- Bends the tip of a prosthetic thumb as the thumb closes, by tying the tip to the bracket at the thumb's root.
- Two hardened 2 mm pins, 55.5 mm between centres, each fixed in its own neighbour; the part turns on both.
- It passes between the motor's housing and the thumb's outer sleeve, in a gap 1.75 mm wide.
- 50 N on the end of the thumb's pad pulls it with 275 N. A knock on the nail pushes it instead.
- Damp and sweat get in.
- 500 a year.

The gap decides the section. I use spring steel 0.91 mm thick, which leaves more than 0.8 mm of the passage free for play and plating.

The shank is 2.4 mm wide, so 275 N gives 126 MPa. The eyes are 4.4 mm across and have nearly the same section beside the hole. Strength in tension is therefore ample, and the push is what matters. As a pin-ended strut the link bows sideways at about 97 N. The walls on both sides catch it within a millimetre, and spring steel comes back straight where soft steel might keep the bend.

It is a straight strip with two round eyes, cut by laser with no tool to pay for. The holes are reamed to 2.07 mm, since nickel plating against the damp closes them a little and they must still turn freely.

The part in OpenSCAD (millimetres):

```openscad
// Thumb link.

$fn = 96;

THUMB_LEAN = 24;
THUMB_JOINT = [-5.5, 54.5];     // tip joint in the thumb,
THUMB_BEND = 50;                // and its angle
THUMB_ROOT = 4.2;               // the pins of the thumb's link
THUMB_ROOT_ANGLE = 226;
THUMB_END = [-4.4, 4.1];
PIN_D = 2;
COATED_RUN = 0.07;              // before hard anodising or nickel closes the bore by 0.025
THUMB_LINK_T = 0.91;
EYE_R = 2.2;
SHANK_W = 2.4;
eps = 0.01;

function polar(r, angle, about = [0, 0]) = about + r * [cos(angle), sin(angle)];

// p, turned by angle and set off from about.
function swung(p, angle, about = [0, 0]) = polar(norm(p), atan2(p[1], p[0]) + angle, about);

THUMB_LINK_END = swung([-THUMB_END[0], THUMB_END[1]], -THUMB_BEND, THUMB_JOINT);
THUMB_LINK_L = norm(THUMB_LINK_END - polar(THUMB_ROOT, THUMB_ROOT_ANGLE - THUMB_LEAN));

module eyes(length, thickness, d) {
    difference() {
        union() {
            children();
            for (x = [0, length])
                translate([x, 0, 0])
                    cylinder(r = EYE_R, h = thickness);
        }
        for (x = [0, length])
            translate([x, 0, -eps])
                cylinder(d = d, h = thickness + 2 * eps);
    }
}

eyes(THUMB_LINK_L, THUMB_LINK_T, PIN_D + COATED_RUN)
    translate([0, -SHANK_W / 2, 0])
        cube([THUMB_LINK_L, SHANK_W, THUMB_LINK_T]);
```
